A track sprocket drives its belt through open-sided pockets, and this part closes that side, guides the belt's lugs and carries the outer half of a belt 50 mm wide. From the sprocket's flat face, where the two meet, the belt's outer edge lies 19 mm out and its inner face runs at 65 mm diameter. The hub's spigot, 11.96 mm across, passes through the centre, and four M4 cap screws on a 30 mm circle clamp the stack to the hub. A fixed bearing housing, 42 mm across, begins 15 mm out, and a rail stands at 23 mm. It turns at 80 rpm, may briefly bear half of a 177 N wheel load, and gets wet. Forty a year are needed.

The belt needs support close to its edge, yet a fixed housing stands in the way from 15 mm outward. A dished ring solves both. The tread is 65 mm in diameter and 16 mm wide, and the web behind it only 6 mm thick.

The dish is 56 mm across at its floor and opens to 60 mm. The housing's face enters it by 1 mm with over 8 mm to spare all round. The heads of the M4 screws, 4 mm high, also stand inside and clear the housing by 5 mm.

PA6 bar suits wet floors and rubbing lugs. The inner face stays plain, as it is the wall that the lugs touch. A 12 mm bore centres the ring on the spigot, so the 4.5 mm screw holes need only clear.

CAD program (CadQuery, mm):

```python
"""Sprocket rim."""

import cadquery as cq

WHEEL_D = 65
WHEEL_W = 44
DISH_D = 56
GROOVE_W = 12
SPIGOT_D = 12
SPROCKET_PCD, RIM_WEB = 30, 6
RIM_W = (WHEEL_W - GROOVE_W) / 2

r, bore = WHEEL_D / 2, SPIGOT_D / 2

rim = (
    cq.Workplane("XZ")
    .polyline([
        (bore, 0),
        (r, 0),
        (r, RIM_W - 1),
        (r - 1, RIM_W),
        (DISH_D / 2 + 2, RIM_W),
        (DISH_D / 2, RIM_WEB),
        (bore + 0.5, RIM_WEB),
        (bore, RIM_WEB - 0.5),
    ])
    .close()
    .revolve(360, (0, 0, 0), (0, 1, 0))
    .faces("<Z")
    .workplane(origin=(0, 0, 0))
    .polarArray(SPROCKET_PCD / 2, 0, 360, 4)
    .hole(4.5)
)

result = rim
```
